Two coil springs press a truck's drive wheel onto the floor. They push up against the part I need from you, which belongs to a fixed frame.

Origin: midway between the spring axes, in the plane of the springs' upper ends. x points rearward.

- The springs are at y = ±150 and 55 mm across. Stop posts with 30 mm tops stand inside them. On a hard bump, spring and post together push up with 6 kN a side.
- From each post an M10 stud rises in a 13 mm sleeve. A 20 mm washer on it, 22 mm above the origin, must land on your part after at least 6 mm of droop.
- The frame's upright plate is at x = -57. Two lugs reach up to z = 0 at y = ±195 to ±215, from x = -57 to 30.
- A motor of 170 mm diameter stands at x = 78, y = 0, and moves up and down. A steering unit begins at x = 35; the frame is lowered past both.

200 a year.

The part must catch the springs from below and the rebound washers from above, so a flat plate across the frame suits it. I cut it by laser from 15 mm S355 and weld it to the upright plate and onto both lugs.

The thickness follows from droop and bending. With the washers at 22 mm, 15 mm of plate leaves 7 mm. For strength I ignore the upright plate's help: 6 kN acts 45 mm from a lug, so 270 N m bends the plate from spring to spring. In the middle, where the motor leaves 38 mm of width, that gives 270,000 x 6 / (38 x 15²) = 189 MPa, about half of what S355 bears.

The plate is 430 mm long, flush with the lugs' outer faces. It ends at x = 32, which is 3 mm clear of the steering unit. A 194 mm arc round the motor leaves 12 mm of air and still keeps 38 mm of plate in the middle.

The stud holes are 16 mm: 1.5 mm free round the sleeve, and a 2 mm rim under the washer.

The part in FreeCAD (millimetres):

```python
"""Spring shelf."""

import FreeCAD as App
import Part
from FreeCAD import Vector

WALL_T = 10
BULKHEAD_X = 420
ROOM_X = BULKHEAD_X + WALL_T
DRIVE_X = 580
MOTOR_D = 170
FRAME_Y = 215
FRAME_T = 15
LUG_T = 15
SPRING_X = 502
SPRING_Y = 150

FRAME_X = ROOM_X + FRAME_T

x0 = FRAME_X - SPRING_X
shelf = Part.makeBox(32 - x0, 2 * FRAME_Y, LUG_T, Vector(x0, -FRAME_Y, 0))
shelf = shelf.cut(Part.makeCylinder((MOTOR_D + 24) / 2, LUG_T, Vector(DRIVE_X - SPRING_X, 0, 0)))
for y in (-SPRING_Y, SPRING_Y):
    shelf = shelf.cut(Part.makeCylinder(16 / 2, LUG_T, Vector(0, y, 0)))

result = shelf
Part.show(result)
```
